Yearly need: 18,000 rings for the rotor of a drone motor. The ring carries the magnets on its inside, closes their magnetic circuit, and hangs from the rotor's bell.

Measure down from the bell's shoulder, which is 68.5 mm across. Below it the bell has a spigot 66.06 mm in diameter and 2.2 mm long. The 28 magnets form a set 63.9 mm outside, from 2.5 to 17.5 mm down, with a spacer rim to 18.5 mm. They are bonded in from below. Each magnet is 5.6 mm wide at the air gap, where the field is about 1.0 T. A fixed foot lies 22 mm down and must not be touched.

The rotor reaches 8,640 rpm and 3.4 N m. It runs in the open, in spray and rinse water.

The wall must carry half a magnet's flux to each neighbour, so the ring has to be magnetic steel. I turn it from mild steel tube in one chucking, which keeps the magnets' bore and the bell's seat concentric, and paint it against rust.

With 68.5 mm outside, flush with the bell, and a 64 mm bore, the wall is 2.25 mm. The field in it is about 1.0 x 5.6 / 2 / 2.25 = 1.24 T, below saturation for mild steel. The bore leaves 0.05 mm all round for the magnets' bond.

A counterbore, 66 mm by 2.5 mm, takes the spigot with 0.06 mm of press. It is 0.3 mm deeper than the spigot, so the ring stops on the shoulder. A 0.3 mm chamfer leads it on.

The length of 21 mm covers the magnets and clears the foot by 1 mm. At full speed the ring's own mass causes only about 7 MPa of hoop stress.

CAD program (build123d, mm):

```python
"""Flux ring. It stands on z = 0 with the bell's seat upward; the bell's shoulder lies on its top, z = 21.

STACK_Z, RING_Z, RING_TOP and RING_STEP are heights from the underside of the motor's foot, 25 mm below that shoulder.
"""

from build123d import *

MOTOR_D = 68.5
STACK_Z = 7.5
STACK_HEIGHT = 15
RING_BORE, RING_Z, RING_TOP = 64, 4, 25  # the wall behind the magnets carries half a pole's flux
RING_SEAT_D, RING_STEP = 66, STACK_Z + STACK_HEIGHT  # a counterbore above the magnets takes the bell's spigot
FOOTED = (Align.CENTER, Align.CENTER, Align.MIN)

with BuildPart() as ring:
    Cylinder(MOTOR_D / 2, RING_TOP - RING_Z, align=FOOTED)
    with Locations((0, 0, RING_TOP - RING_Z)):
        CounterBoreHole(RING_BORE / 2, RING_SEAT_D / 2, RING_TOP - RING_STEP)
    chamfer(ring.edges().group_by(Axis.Z)[-1].sort_by(SortBy.RADIUS)[0], 0.3)

result = ring.part
```
